Where two slotted aluminium bars cross in a gripper frame, a plate is pulled against each bar by two M5 screws 28 mm apart. Please design what these screws pull on inside the bar.

Measured from the bar's face, the groove is 6.4 mm wide through lips 1.8 mm thick. It then widens to 11 mm, narrows from 4.4 mm depth to 8.2 mm, and ends at 5.8 mm. Its lower corners are rounded at 2.3 mm, and the lips' edges at 0.4 mm. The screw tips stand 5 mm below the face.

The piece enters from the bar's end, already hanging on its slack screws, and must slide freely without turning. It stops against end caps, so extra length costs travel. Each screw is tightened to 3 N m. A knock on the gripper tries to lift the plate with 3.2 kN. We need 2000 a year.

At 3 N m each M5 screw pulls about 3000 N, so the pair gives 6000 N against the 3.2 kN that tries to part the joint. Steel S235 holds short M5 threads well. The nut is milled from flat bar and zinc plated.

The body is 10 mm wide and 3.5 mm thick. Inside the lips' rounded edges it bears 1.4 mm wide on each side: 6000 / (2 × 1.4 × 36) = 60 MPa on the aluminium. Bevels of 1.5 mm clear the groove's narrowing floor.

A rib 6 mm wide and 1.5 mm high stands up between the lips. It stops the nut turning and lengthens the thread to 5 mm, of which the screw fills 4.7 mm.

The length is 36 mm, which leaves 1.5 mm of steel outside each thread and costs little travel. The rib's corners are cut back 0.8 mm and the back edges 0.5 mm, so the hanging nut finds its way into the groove.

CAD program (FreeCAD, mm):

```python
"""Cross nut. z = 0 is the underside of the lips, 1.8 mm below the bar's face; +Z points out of the groove."""

import FreeCAD as App
import Part
from FreeCAD import Vector

M5 = 5
CROSS_PITCH = 28
NUT_W = 10
NUT_T = 3.5  # under the lips
NUT_BEVEL = 1.5
RIB_W, RIB_H = 6, 1.5
RIB_LEAD, NUT_LEAD = 0.8, 0.5  # lead-ins at both ends, on the rib's corners and under the back
CROSS_NUT_L = 36
length = CROSS_NUT_L
thread = M5
pitch = CROSS_PITCH

nut = Part.makeBox(length, NUT_W, NUT_T, Vector(-length / 2, -NUT_W / 2, -NUT_T))
long_edges = [
    e for e in nut.Edges
    if abs(e.CenterOfMass.z + NUT_T) < 1e-4 and abs(abs(e.CenterOfMass.y) - NUT_W / 2) < 1e-4
]
nut = nut.makeChamfer(NUT_BEVEL, long_edges)
end_edges = [
    e for e in nut.Edges
    if abs(e.CenterOfMass.z + NUT_T) < 1e-4 and abs(abs(e.CenterOfMass.x) - length / 2) < 1e-4
]
nut = nut.makeChamfer(NUT_LEAD, end_edges)

x, y = length / 2, RIB_W / 2
rib = Part.makePolygon([
    Vector(-x + RIB_LEAD, -y, 0),
    Vector(x - RIB_LEAD, -y, 0),
    Vector(x, -y + RIB_LEAD, 0),
    Vector(x, y - RIB_LEAD, 0),
    Vector(x - RIB_LEAD, y, 0),
    Vector(-x + RIB_LEAD, y, 0),
    Vector(-x, y - RIB_LEAD, 0),
    Vector(-x, -y + RIB_LEAD, 0),
    Vector(-x + RIB_LEAD, -y, 0),
])
nut = nut.fuse(Part.Face(rib).extrude(Vector(0, 0, RIB_H))).removeSplitter()

for hole_x in (-pitch / 2, pitch / 2):
    nut = nut.cut(Part.makeCylinder(thread / 2, NUT_T + RIB_H + 2, Vector(hole_x, 0, -NUT_T - 1)))

result = nut
Part.show(result)
```
